- A horizontal member of a gate that closes the end of a solar module rack. The gate folds down by hand, so its weight matters.
- It is welded between two uprights whose inner faces are 1,350 mm apart. They are 40 mm deep, in the direction in which the modules slide.
- If the vehicle brakes, up to 29 modules of 30 kg slide against the gate at 1.6 m/s². That is 1.4 kN in all, spread along the width. In the worst case one member takes it.
- It may bend by no more than 5 mm.
- On one gate, a plate 270 x 68 mm for the rack's number is welded flat to the member's outer face.
- Indoor use, powder coated.
- 600 a year.

The modules push across the gate's thickness, where only 40 mm of depth is available. I use hollow section 80 x 40 x 2 with the 40 mm side in that direction, flush with the uprights.

If one rail takes the whole 1.4 kN over 1,350 mm, the moment is 1,400 x 1.35 / 8 = 236 N m. With a modulus of about 6,300 mm³ the stress is 37 MPa, and the rail bends by about 1.7 mm. S235 is enough.

The 80 mm face is flat for 72 mm between its rounded corners, so the number plate lies flat with 2 mm to spare above and below. That is too little for a weld, so the plate is welded along its two short ends. A 2 mm wall keeps the rail just under 5 kg. A 3 mm wall would add over 2 kg to each rail that the operator swings.

The rail is sawn square to 1,350 mm and needs no other work before welding.

The model, in FreeCAD:

```python
"""Gate rail."""

import FreeCAD as App
import Part
from FreeCAD import Vector

RAIL = 80
RACK_WALL = 2
TIE = 50
STILE_X = 700
GATE_T = 40


def slab(w, l, z0, z1, r):
    box = Part.makeBox(w, l, z1 - z0, Vector(-w / 2, -l / 2, z0))
    # the upright edges are the ones centred at mid height
    uprights = [e for e in box.Edges if abs(e.CenterOfMass.z - (z0 + z1) / 2) < 0.01]
    return box.makeFillet(r, uprights)


def tube(w, h, wall, length):
    """A length of hollow section along z, about its middle."""
    outer = slab(w, h, -length / 2, length / 2, 2 * wall)
    inner = slab(w - 2 * wall, h - 2 * wall, -length / 2, length / 2, wall)
    return outer.cut(inner)


rail = tube(GATE_T, RAIL, RACK_WALL, 2 * STILE_X - TIE)

result = rail
Part.show(result)
```
